This body turns on a robot arm's base and carries the shoulder. Origin: J1 axis at floor of foot; z up, x toward the shoulder.

- J1 reducer below: face z 295, pilot 196, twelve M10 on 216.
- J1 gears: 164 mm wheel on the axis, 54 mm pinion at x −105, both within z 319–340, in grease.
- J1 motor: face z 368 at x −105, pilot 110, four M8 on 145.
- Fixed cable pipe, 55 mm, up the axis to z 359; seal 75 × 8.
- J2 axis: x 150, z 525, along y. Reducer face y −52, motor face y 44, patterns as J1's. The reducer's nose, 188 mm across, reaches in to y −14.
- Cable bracket: M6 at x ±14, y −70, z 357. Cable clamp: two M6, 40 apart, about x −56, y −123, z 334, on a line 48° from x toward y.
- M10 lifting eye.
- Grease nipple for the J1 room: M6 at x −10, y 76, z 357.

Hardest stop: 4,000 N m about J2, 2,450 about J1. 150 a year.

Two gear rooms, four seats and a tower between them make a shape for casting. At 150 a year a sand pattern pays and a die does not. I choose cast iron because its stiffness keeps the shoulder steady, and weight this near the base costs the drives little.

Cores form the J1 room, 180 mm across round the 164 mm wheel, and the J2 room. A sand core can stray by 1 to 2 mm, but the J2 reducer's nose has only 1.5 mm round it and its O-ring a ledge of 2.5 mm. So the mouth of the J2 room must be cored at 183 mm and milled to 191 mm, down to y −12. Over the J1 gears a 13 mm roof remains, which holds the pipe's seal. A drum round the J2 axis carries reducer and motor on opposite sides, so they share one line.

A pocket open to one side lightens the tower's foot. The web behind it is 31 mm thick and about 175 wide; alone it would see 4,000 N m / 158 cm³ = 25 MPa in J2's stop. J1's stop twists it harder: 2,450 N m / 50 cm³ = 49 MPa of shear, a fifth of the strength of a 250 MPa grey iron.

The seats are milled after casting, each with 1.6 mm beneath the pilot for an O-ring. Bosses take the lifting eye and the clamp, and two plugged ports let old grease out. The cable bracket's two M6 holes run through the roof into the grease, and the J1 reducer's M10 hole under the pinion ends only 0.45 mm short of it, so these three screws need sealing compound.

CAD program (CadQuery, mm):

```python
"""Turret."""

import math
import cadquery as cq

X, Y, Z, ORIGIN = cq.Vector(1, 0, 0), cq.Vector(0, 1, 0), cq.Vector(0, 0, 1), cq.Vector(0, 0, 0)

PITCH = {6: 1, 8: 1.25, 10: 1.5}
O_RING_GAP = 1.6  # squeezes a cord of 2 by a fifth
PILOT_H, REDUCER_PILOT_H = 4, 10  # the spigots of motors and of reducers
SHOULDER = cq.Vector(150, 0, 525)
MOTOR_PILOT, MOTOR_PCD, MOTOR_SHAFT = 110, 145, 46
REDUCER_PILOT, REDUCER_PCD = 196, 216
J1_FLANGE = 74
J2_D, J2_FLANGE, J2_LENGTH = 238, 46, 84
J1_AT = cq.Vector(0, 0, 221)
J2_AT = cq.Vector(0, -98, 0)
TURRET_Z, TURRET_TOP, LUG_Z = J1_AT.z + J1_FLANGE, 357, 334
J1_MODULE, J1_TEETH, J1_GEAR_Z, CHAMBER_ROOF = 2, (25, 80), (322, 340), 344
J1_SEAL = (75, 8)
J1_MOTOR_AT = cq.Vector(-J1_MODULE * sum(J1_TEETH) / 2, 0, J1_GEAR_Z[0] + MOTOR_SHAFT)
J2_MOTOR_AT = SHOULDER + J2_AT + Y * (J2_LENGTH + 12 + MOTOR_SHAFT)
RISER_BOLTS = [cq.Vector(x, -70, TURRET_TOP) for x in (-14, 14)]
J1_GREASE_AT = cq.Vector(-10, 76, TURRET_TOP)
TURRET_DRAINS = [(cq.Vector(-128, 0, TURRET_Z), -Z, 6, 27), (J2_MOTOR_AT - Z * 76, Y, 6, 42)]  # grease outlets: mouth, way out, thread, length
SHOULDER_BOSSES = [SHOULDER + cq.Vector(112 * math.cos(math.radians(a)), 0, 112 * math.sin(math.radians(a))) for a in (45, 135)]
EYE_BOLT = cq.Vector(-46, 156, 316)  # the thread for a lifting eye
LUG_CLAMP = cq.Plane((-56, -123, LUG_Z), (math.cos(math.radians(-42)), math.sin(math.radians(-42)), 0), (0, 0, 1))


def circle_of(at, way, pcd, count, start=0):
    plane = cq.Plane(at, X, way)
    angles = [math.radians(start + 360 * k / count) for k in range(count)]
    return [plane.toWorldCoords((pcd / 2 * math.cos(a), pcd / 2 * math.sin(a), 0)) for a in angles]


def inset(path, by):
    """An anticlockwise outline, set in by a distance."""
    points, out = [cq.Vector(*p, 0) for p in path], []
    for k, p in enumerate(points):
        before, after = p - points[k - 1], points[(k + 1) % len(points)] - p
        a, b = Z.cross(before).normalized(), Z.cross(after).normalized()
        q = p + (a + b) * (by / (1 + a.dot(b)))
        out.append((q.x, q.y))
    return out


def outline(points, radius=0):
    """A polygon with rounded corners; a third number on a point is that corner's own radius."""
    flat = [p[:2] for p in points]
    sketch = cq.Sketch().polygon([*flat, flat[0]])
    for p in points:
        r = p[2] if len(p) > 2 else radius
        if r:
            sketch = sketch.vertices(cq.selectors.NearestToPointSelector((p[0], p[1], 0))).fillet(r).reset()
    return sketch


def turned(profile, points=(ORIGIN,), way=Z):
    """Revolves a profile of (radius, height) about way, at each point."""
    shape = cq.Workplane("XZ").placeSketch(outline(profile)).revolve(360, (0, 0, 0), (0, 1, 0)).solids().val()
    return cq.Workplane().newObject([shape.moved(cq.Location(cq.Plane(p, X, way))) for p in points])


def rods(points, way, d, span):
    return turned([(0, span[0]), (d / 2, span[0]), (d / 2, span[1]), (0, span[1])], points, way)


def bored(at, way, d, depth, lead=0.5):
    """A flat-bottomed seat with a lead-in, sunk into the face that looks along way."""
    return turned([(0, -depth), (d / 2, -depth), (d / 2, -lead), (d / 2 + lead, 0), (0, 0)], [at], way)


def tapped(points, way, size, reach):
    """Blind threads for screws that reach so far in, with the core hole running on."""
    pitch, r = PITCH[size], size / 2
    depth, core = math.ceil(reach + 1.6 * pitch), round(size - pitch + 0.01, 1) / 2
    floor = -depth - 2 * pitch
    return turned([(0, floor - 0.6 * core), (core, floor), (core, -depth), (r, -depth), (r, 0), (0, 0)], points, way)


def joined(body, tool):
    """Adds a shape to a body and selects the edges where the two meet."""
    old = cq.Compound.makeCompound(body.edges().vals() + tool.edges().vals())
    return (
        body.union(tool)
        .edges()
        .filter(lambda e: cq.Vertex.makeVertex(*e.positionAt(0.5).toTuple()).distance(old) > 1e-3)
    )


def section(x, y0, y1, z0, z1, n, slope):
    """The outline across X at x. n: 2 an ellipse, 6 nearly square. Both halves lean in from z = 0 by slope, the draft."""
    y, half, edges = (y0 + y1) / 2, (y1 - y0) / 2, []
    for high in (z1, z0):
        lean = min(slope * abs(high), 0.6 * half)
        fine = []
        for k in range(401):
            t = k * math.pi / 400
            rise = abs(math.sin(t)) ** (2 / n) if 0 < k < 400 else 0
            across = math.copysign(abs(math.cos(t)) ** (2 / n), math.cos(t))
            fine.append(cq.Vector(x, y + (half - lean * rise) * across, high * rise))
        run = [0]
        for a, b in zip(fine, fine[1:]):
            run.append(run[-1] + (b - a).Length)
        points = [fine[0]]
        for k in range(1, 16):
            s = run[-1] * k / 16
            i = max(j for j, length in enumerate(run) if length <= s)
            points.append(fine[i] + (fine[i + 1] - fine[i]) * ((s - run[i]) / (run[i + 1] - run[i])))
        points.append(fine[-1])
        ways = [cq.Vector(0, -lean, way * high).normalized() * (run[-1] / 16) for way in (1, -1)]
        edges.append(cq.Edge.makeSpline(points, tangents=ways, parameters=list(range(17)), scale=False))
    return cq.Wire.assembleEdges(edges)


def even(rows, count=24):
    """Rows at even steps, on curves that pass through the given ones and never overshoot them."""
    steps = [math.hypot(b[0] - a[0], max(abs(v - u) for u, v in zip(a[1:5], b[1:5]))) for a, b in zip(rows, rows[1:])]
    rates = [[(v - u) / h for u, v in zip(a, b)] for a, b, h in zip(rows, rows[1:], steps)]
    slopes = [rates[0], *([2 * p * q / (p + q) if p * q > 0 else 0 for p, q in zip(a, b)] for a, b in zip(rates, rates[1:])), rates[-1]]
    out = []
    for i in range(count):
        s, k = i * sum(steps) / (count - 1), 0
        while k < len(steps) - 1 and s > steps[k]:
            s, k = s - steps[k], k + 1
        t, h = s / steps[k], steps[k]
        weights = ((1 + 2 * t) * (1 - t) ** 2, t * t * (3 - 2 * t), t * (1 - t) ** 2 * h, t * t * (t - 1) * h)
        out.append([sum(w * v for w, v in zip(weights, column)) for column in zip(rows[k], rows[k + 1], slopes[k], slopes[k + 1])])
    return out


def sculpted(rows, at, draft=1.5):
    """A smooth solid along X through rows (x, y0, y1, z0, z1, n), parted at z = 0."""
    slope = math.tan(math.radians(draft))
    wires = [section(*row, slope).moved(cq.Location(at)) for row in even(rows)]
    return cq.Workplane(obj=cq.Solid.makeLoft(wires))


TOWER = [(TURRET_Z, 30, 198, -64, 104, 5), (335, 36, 203, -58, 88, 5), (400, 46, 222, -53, 54, 5), (460, 50, 251, -51, 38, 5), (525, 50, 264, -49, 30, 5)]

face = J2_AT.y + J2_FLANGE
base = turned([(0, TURRET_Z), (140, TURRET_Z), (146, TURRET_Z + 6), (146, 328, 10), (106, 332, 6), (100, TURRET_TOP), (0, TURRET_TOP)])
motor_boss = turned(
    [(0, TURRET_Z), (84, TURRET_Z), (90, TURRET_Z + 6), (90, 335, 20), (84, J1_MOTOR_AT.z), (0, J1_MOTOR_AT.z)],
    [X * J1_MOTOR_AT.x],
)
body = joined(base, motor_boss).fillet(4)
body = body.cut(
    cq.Workplane("XY", origin=(-38, 0, TURRET_TOP)).box(38, 160, J1_MOTOR_AT.z - TURRET_TOP, centered=(False, True, False))
)

lug = (
    cq.Workplane("XY", origin=(0, 0, TURRET_Z))
    .placeSketch(outline([(-96, -20), (-86, -146, 12), (-45, -149, 40), (-4, -146, 12), (6, -20)]))
    .extrude(LUG_Z - TURRET_Z)
)
housing = turned([(0, face), (118, face), (120, 0), (116, 14, 30), (88, J2_MOTOR_AT.y), (0, J2_MOTOR_AT.y)], [SHOULDER], Y)
body = body.union(lug).union(housing)

tower = sculpted(TOWER, cq.Plane(ORIGIN, Z, Y))
body = joined(body, tower).filter(lambda e: e.positionAt(0.5).z <= 380).fillet(4)

body = body.union(turned([(0, -14), (12, -14), (16, 0), (15, 22, 3), (0, 22)], SHOULDER_BOSSES, Y))
body = body.union(turned([(0, -50), (17, -50), (15, 0, 2), (0, 0)], [EYE_BOLT], Y))

pocket = [(66, 362), (112, 362), (124, 336), (180, 336), (196, 402), (66, 402)]
body = body.cut(
    cq.Workplane("XZ", origin=(0, 120, 0))
    .placeSketch(outline(pocket, 8), outline(inset(pocket, 4), 8).moved(cq.Location(cq.Vector(0, 0, 142))))
    .loft(ruled=True)
)

# The gear chambers of J1 and J2, as cored; the mouth of J2's is drawn as milled.
body = body.cut(turned([(0, TURRET_Z - 12), (91, TURRET_Z - 12), (90, CHAMBER_ROOF, 4), (0, CHAMBER_ROOF)]))
body = body.cut(turned([(0, -60), (95.5, -60), (95.5, -12), (90, 1), (50, 20), (0, 20)], [SHOULDER], Y))

j1_face = J1_AT + Z * J1_FLANGE
j2_face = SHOULDER + J2_AT + Y * J2_FLANGE
part = (
    body.cut(bored(j1_face, -Z, REDUCER_PILOT + 0.04, REDUCER_PILOT_H + O_RING_GAP))
    .cut(tapped(circle_of(j1_face, Z, REDUCER_PCD, 12), -Z, 10, 50 - 34))
    .cut(bored(Z * TURRET_TOP, Z, *J1_SEAL, 0.3))
    .cut(rods([ORIGIN], Z, J1_SEAL[0] - 4, (J1_GEAR_Z[1], TURRET_TOP)))
    .cut(bored(J1_MOTOR_AT, Z, MOTOR_PILOT + 0.04, PILOT_H + O_RING_GAP))
    .cut(tapped(circle_of(J1_MOTOR_AT, Z, MOTOR_PCD, 4, 45), Z, 8, 25 - 12))
    .cut(rods([J1_MOTOR_AT], Z, 62, (-MOTOR_SHAFT - 2, 0)))
    .cut(rods([*RISER_BOLTS, J1_GREASE_AT], Z, 6, (-14, 0)))
    .cut(tapped([LUG_CLAMP.toWorldCoords((0, y, 0)) for y in (-20, 20)], Z, 6, 50 - 38))
    .cut(rods([j2_face], Y, J2_D + 6, (-20, 0)))
    .cut(bored(j2_face, -Y, REDUCER_PILOT + 0.04, REDUCER_PILOT_H + O_RING_GAP))
    .cut(tapped(circle_of(j2_face, Y, REDUCER_PCD, 12), -Y, 10, 40 - 24))
    .cut(rods([J2_MOTOR_AT], Y, 184, (0, 20)))
    .cut(bored(J2_MOTOR_AT, Y, MOTOR_PILOT + 0.04, PILOT_H + O_RING_GAP))
    .cut(tapped(circle_of(J2_MOTOR_AT, Y, MOTOR_PCD, 4, 45), Y, 8, 25 - 12))
    .cut(rods([J2_MOTOR_AT], Y, 46, (-30, 0)))
    .cut(tapped([EYE_BOLT], Y, 10, 14))
)
# A grease way: a thread for its plug, and the core hole running on.
for at, way, size, length in TURRET_DRAINS:
    part = part.cut(rods([at], way, size, (-size - 6, 0))).cut(rods([at], way, size - PITCH[size], (-length, 0)))

result = part
```
